When a 378 kg transformer is lifted, this part carries the pull down one face of an outer core limb, from the upper clamp to the lower one, and it also earths the upper clamp; the worst case is 1,850 N, with two of four slings taking everything. Measured from the limb's centre at mid-height, the clamps lie between 180 and 266 mm up and down, and M8 studs in 11 mm insulating tubes pass through at 222 mm up and down, 5 mm toward the middle of the core. The clamps' inner faces stand 4 mm off the core on rigid pads, and a 1 mm aramid liner, which gives slightly, must lie between this part and the core. Neighbours leave 45 mm to each side of the limb's centre line, and coil wedges 86 mm wide press on the outer face. We need 2,400 a year, for both faces of both outer limbs.

The part must carry tension and current between two clamps inside a 4 mm gap, so it is a flat steel strip, laser-cut and zinc-plated so that its contact faces stay conductive. Sheet of 3.04 mm on the 1 mm liner makes 4.04 mm. The clamps therefore pinch the plate just before they come down on their pads, and that grip passes the load.

The length of 530 mm puts 85 mm of plate under each clamp. The width of 86 mm backs the coil wedges fully and leaves 2 mm to the neighbours on each side.

The two 12 mm holes clear the 11 mm tubes by 0.5 mm all round. At a hole 74 x 3.04 mm of steel is left, so the stress is 1,850 / 225 = 8 MPa. The gap and the wedges set the size, not strength. Both holes lie 5 mm off the centre line and equally far from mid-height, so one plate, turned half round, serves either outer limb.

The model, in build123d:

```python
"""Outer tie plate."""

from build123d import *

SHEET = 3.04
PITCH = 220
LIMB = 86
WINDOW_H = 358
CORE_H = WINDOW_H + 2 * LIMB
YOKE_RISE = (WINDOW_H + LIMB) / 2
BOLT_X = 215
BOLT_HOLE = 12
OUTER_TIE_HOLES = [(PITCH - BOLT_X, y, BOLT_HOLE) for y in (-YOKE_RISE, YOKE_RISE)]


def opening(d, travel=0):
    with BuildSketch() as hole:
        SlotCenterToCenter(travel, d) if travel else Circle(d / 2)
    return hole.sketch


length = LIMB
width = CORE_H
thickness = SHEET
holes = OUTER_TIE_HOLES
corner = 0

with BuildPart() as plate:
    with BuildSketch() as blank:
        Rectangle(length, width)
        if corner:
            fillet(blank.vertices(), corner)
        for x, y, *size in holes:
            add(Pos(x, y) * opening(*size), mode=Mode.SUBTRACT)
    extrude(amount=thickness)

result = plate.part
```
